Inside a Cat6 plug, eight wires must arrive in exact order at eight channels. An operator threads them through this guide by hand, then pushes the plug body over it.

- Seat in the plug: 9.1 × 3.7 mm at its open rear, 4.3 mm deep, sides closing in by 0.6°. Corners are rounded 1.1 mm, except the lower one beside wire 8, at 0.3 mm.
- Channels in the seat's floor: 1.1 mm across with 1.35 mm coned mouths, at 1.02 mm pitch about the seat's centre. From wire 1, they lie alternately 0.20 mm below and 0.75 mm above its middle.
- Wires: 0.98 to 1.05 mm over the insulation. They must slide.
- Afterwards hot soft plastic is moulded against the guide's rear. It must not reach the channels.
- Material rated UL 94 V-0.
- Yearly need: 2,000,000.

The guide has to slide on two fits at once, over the wires and into the seat, and still hold back melt.

It is injection moulded in clear V-0 polycarbonate, 8.9 × 3.5 mm at the rear and 4.3 mm long. That leaves 0.1 mm all round, and its sides taper with the seat. Its front face lands on the seat's floor, which shuts off melt that runs round the outside.

Each hole has a 1.35 mm coned mouth for threading, then a 1.06 mm throat that passes the thickest wire. Round a centred 1.0 mm wire the gap is 0.03 mm, but a 0.98 mm wire that lies against one side leaves 1.06 − 0.98 = 0.08 mm at the other. I expect melt to freeze there too before it gets through the hole; this needs a moulding test with the thinnest wire. From the throat the hole widens to 1.1 mm at the front, so steel pins draw out both ways. The thinnest web between holes behind the mouths is 1.39 − 1.10 = 0.29 mm.

One corner is squarer, to match the seat. Turned any other way, the holes miss their channels.

The part in CadQuery (millimetres):

```python
"""Load bar, where it sits in the plug: x runs from wire 1 to wire 8, y back from the plug's front, z up from its contact face.

The seat's floor is at y = 4.7 and its middle at x = 0, z = 3.55.
"""

import cadquery as cq

DRAFT = 0.6
PITCH = 1.02
CHANNEL_D = 1.1
LEAD_D, LEAD_L = 1.35, 0.3  # the coned mouths of the channels and of the load bar's holes
ROWS = (3.35, 4.3)
PINS = [((pin - 3.5) * PITCH, ROWS[pin % 2]) for pin in range(8)]
BAR_W, BAR_H, THROAT_D = 9.1, 3.7, 1.06
BAR_PLAY = 0.1  # all round, off the bar's nominal section, which the seat keeps
BAR_Y0, BAR_Y1, BAR_Z = 4.7, 9, 3.55
BAR_RADII = (1.1, 0.3, 1.1, 1.1)  # one corner is squarer than the rest, so it goes in one way only


def rounded(w, h, radii):
    """A rectangle with a radius of its own at each corner: lower left, lower right, upper right, upper left."""
    section = cq.Sketch().rect(w, h)
    for corner, r in zip(["<X and <Y", ">X and <Y", ">X and >Y", "<X and >Y"], radii):
        section = section.vertices(corner).fillet(r).reset()
    return section


def make_bar_hole():
    """A hole that narrows from the wire channel to its throat, just inside the coned mouth."""
    return (
        cq.Workplane("XY")
        .polyline([
            (0, BAR_Y0),
            (CHANNEL_D / 2, BAR_Y0),
            (THROAT_D / 2, BAR_Y1 - LEAD_L),
            (LEAD_D / 2, BAR_Y1),
            (0, BAR_Y1),
        ])
        .close()
        .revolve(360, (0, 0), (0, 1))
    )


def make_load_bar():
    section = rounded(BAR_W - 2 * BAR_PLAY, BAR_H - 2 * BAR_PLAY, [r - BAR_PLAY for r in BAR_RADII])
    bar = (
        cq.Workplane("XZ", origin=(0, BAR_Y1, BAR_Z))
        .placeSketch(section)
        .extrude(BAR_Y1 - BAR_Y0, taper=DRAFT)
    )
    hole = make_bar_hole()
    for x, z in PINS:
        bar = bar.cut(hole.translate((x, 0, z)))
    return bar


result = make_load_bar()
```
